Design the guard round a prosthetic leg's quick-release coupling, which gets knocked against ladders and catches trouser cloth. From the underside of the coupling's plate: the plate is 57 mm square with 10 mm corners and 10 thick, but thinned from above to 6 along the middle 33 mm of each side; a round tower, 40 mm across, rises from it to 27. A flange 35 mm across sits on the tower and must lift straight out through the guard. Above it a 43 mm adapter has its lower edge at 34.5, chamfered to 39 mm across at 33, and may tilt by 7 degrees about a point 13.5 up. At the front, a thumb screw's head reaches 2.8 above the underside, and fingers must get at it. The guard carries no load but knocks, outdoors in all weathers, and 500 are wanted a year.

Knocks call for something soft and tough, so this is TPU, injection moulded in one piece. It is seen and touched, and at 500 a year a simple two-part mould is justified.

It starts 4 mm above the plate's underside, which leaves the thumb screw free, and ends at 30. The adapter's lower face, tilted by 7 degrees, still passes about 0.5 mm above it. The top hole narrows from 36 mm to 35.85 at the guard's top, and so clears the flange by at least 0.4 mm all round.

Outside it swells from 64 mm square at the foot to 70, then slopes in to 44 at the top, so cloth slides off. The mould parts at the widest band. The inside narrows from 57 mm at the mouth to 56.8 at the plate's upper face. The soft wall grips the plate's four corners there while the adhesive sets, and the same taper lets the core out. The bond is 6 mm high at the corners, and 2 mm along the thinned sides between them.

CAD program (build123d, mm):

```python
"""Collar. z counts from a point 13.5 above the underside of the coupling's plate."""

from build123d import *

X, Y, Z = Vector(1, 0, 0), Vector(0, 1, 0), Vector(0, 0, 1)
CUT = Mode.SUBTRACT


def rectangle(u0, u1, v0, v1, *radius):
    return [(u0, v0, *radius), (u1, v0, *radius), (u1, v1, *radius), (u0, v1, *radius)]


def square(width, *radius):
    return rectangle(-width / 2, width / 2, -width / 2, width / 2, *radius)


BODY_TOP = 13.5
BODY_W = 57
BODY_CORNER = 10
PLATE_TOP = -3.5
COLLAR_ROWS = [(-9.5, 64, 17), (6.5, 70, 21), (8, 70, 21), (14, 63, 19), (16.5, 44, 18)]  # z, width, corner radius
COLLAR_HOLE = 36


def across(axis, at=0):
    """The sketch plane across an axis: (y, z) across X, (x, z) across Y, (x, y) across Z."""
    return Plane.YZ.offset(at) if axis == X else Plane.XZ.offset(-at) if axis == Y else Plane.XY.offset(at)


def outline(corners, plane=Plane.XY):
    """A sketch through (u, v) corners; a third number rounds that corner."""
    with BuildSketch(plane) as sketch:
        Polygon(*(c[:2] for c in corners), align=None)
        for u, v, radius in (c for c in corners if len(c) > 2):
            fillet(sketch.vertices().sort_by_distance((u, v, 0))[0], radius)
    return sketch.sketch


def post(at, way, d, length, mode=Mode.ADD, d_end=None):
    """A cylinder, or with d_end a cone, from a point along a way."""
    with Locations(Plane(Vector(at), z_dir=way)):
        up = (Align.CENTER, Align.CENTER, Align.MIN)
        Cylinder(d / 2, length, align=up, mode=mode) if d_end is None else Cone(d / 2, d_end / 2, length, align=up, mode=mode)


def squircle_loft(rows):
    return Solid.make_loft([outline(square(width, radius), across(Z, z)).wire() for z, width, radius in rows], ruled=True)


def collar_room():
    with BuildPart() as room:
        add(squircle_loft([(COLLAR_ROWS[0][0] - 1, BODY_W + 0.05, BODY_CORNER), (PLATE_TOP, BODY_W - 0.2, BODY_CORNER), (10, BODY_W - 0.8, 15), (BODY_TOP, 50, 15)]))
        post((0, 0, BODY_TOP), Z, COLLAR_HOLE, 4, d_end=COLLAR_HOLE - 0.2)
    return room.part


with BuildPart() as collar:
    add(squircle_loft(COLLAR_ROWS))
    add(collar_room(), mode=CUT)

result = collar.part
```
